- This part fills three round eye holes in one side slope of a toy bug's roof and glows red from lamps underneath.
- Datum: the roof's apex, x outward, z up. The slope falls 0.78 mm per mm of x, and its wall is 1.7 mm thick.
- Round the eyes the outside is raised by 1.1 mm, measured upright.
- Upright holes, 6.5 mm at the narrowest and opening slightly upward, stand at (17.5, 0), (23.3, 5.5) and (23.3, −5.5).
- An infrared receiver, 4.8 mm across, passes through a 5.2 mm hole at (27.8, 0). It must stay uncovered.
- A screw post, 4.3 mm thick, stands inside at (26, 13).
- Fitted from inside. Small fingers must not be able to push or pull an eye loose.
- Two per toy, 120,000 a year.

Three separate lenses would mean three small parts to glue and lose, so one PC moulding carries all three eyes on a common plate.

The plate is glued under the slope. It is 1.5 mm thick measured upright, and reaches at least 1.2 mm past each hole, except on the outer side of the lower two. That rim is larger than the hole, so an eye cannot be pulled out.

The eyes are upright pegs, because the holes are upright and the insert rises straight into them. They taper from about 6.4 mm to 6.1 mm, which leaves 0.1 to 0.2 mm a side where they enter the roof. Their tops follow the slope and stop 0.9 mm below the raised field, measured upright, so they are shielded from scratches.

The plate ends at about x = 26.7 and is notched round the receiver, so it covers none of that hole. It also clears the screw post by about 1 mm.

The model, in CadQuery:

```python
"""Eye insert, in its place in the roof. x and y are counted from the roof's apex, but z from the floor the toy stands on: the apex is at z = 86.96."""

import math
import cadquery as cq

DRAFT = 0.75
WALL = 1.7
PLAY = 0.1  # round a glued lens
SKIRT = (32, 50.5, 13)
LAND = (63.4, 31.8, 4.6)
SEAM = SKIRT[0]
ROOF_HALF = 30.2
ROOF_SLOPE = 0.78
LENS_FLANGE_T = 1.5
PANEL_RISE = 1.1
EYES, EYE_D, EYE_SUNK = [(17.5, 0), (23.3, -5.5), (23.3, 5.5)], 6.5, 0.9
SENSOR_X = 27.8
SENSOR_HOLE = 5.2


def tan(angle):
    return math.tan(math.radians(angle))


def peg(at, z0, z1, d, draft=DRAFT):
    """A drafted cylinder from z0 to its far end z1, where it is d across."""
    length = abs(z1 - z0)
    cone = cq.Solid.makeCone(d / 2 + length * tan(draft), d / 2, length, cq.Vector(*at, z0), cq.Vector(0, 0, z1 - z0))
    return cq.Workplane(obj=cone)


def slab(x0, x1, y0, y1, z0, z1, draft=DRAFT):
    """A block of that outline at z0, which narrows toward z1."""
    plane = cq.Plane(origin=((x0 + x1) / 2, (y0 + y1) / 2, z0), xDir=(1, 0, 0), normal=(0, 0, z1 - z0))
    return cq.Workplane(plane).rect(abs(x1 - x0), abs(y1 - y0)).extrude(abs(z1 - z0), taper=draft)


ROOF_APEX = LAND[0] + ROOF_HALF * ROOF_SLOPE
ROOF_WALL = WALL * math.hypot(1, ROOF_SLOPE)  # measured upright


def facet(rise, reach=45):
    """All that lies under the right roof facet, raised by rise."""
    return (
        cq.Workplane("XZ")
        .polyline([(0, SEAM), (reach, SEAM), (reach, ROOF_APEX + rise - reach * ROOF_SLOPE), (0, ROOF_APEX + rise)])
        .close()
        .extrude(reach, both=True)
    )


low, high, (x, y) = LAND[0] - 2, ROOF_APEX - 8, EYES[2]

# glued under the facet
plate = slab(x - 6, x + 2, -y, y, low, high)
for at in EYES:
    plate = plate.union(peg(at, low, high, EYE_D + 2.4))
plate = (
    plate.cut(peg((SENSOR_X, 0), high, low, SENSOR_HOLE + 0.6))
    .cut(slab(x + EYE_D / 2, SKIRT[1], -15, 15, high, low))
    .intersect(facet(-ROOF_WALL))
)

result = plate
for at in EYES:
    post = peg(at, low, high, EYE_D - 4.5 * PLAY, 0.6)
    result = result.union(post.intersect(facet(PANEL_RISE - EYE_SUNK)))
result = result.cut(facet(-ROOF_WALL - LENS_FLANGE_T))
```
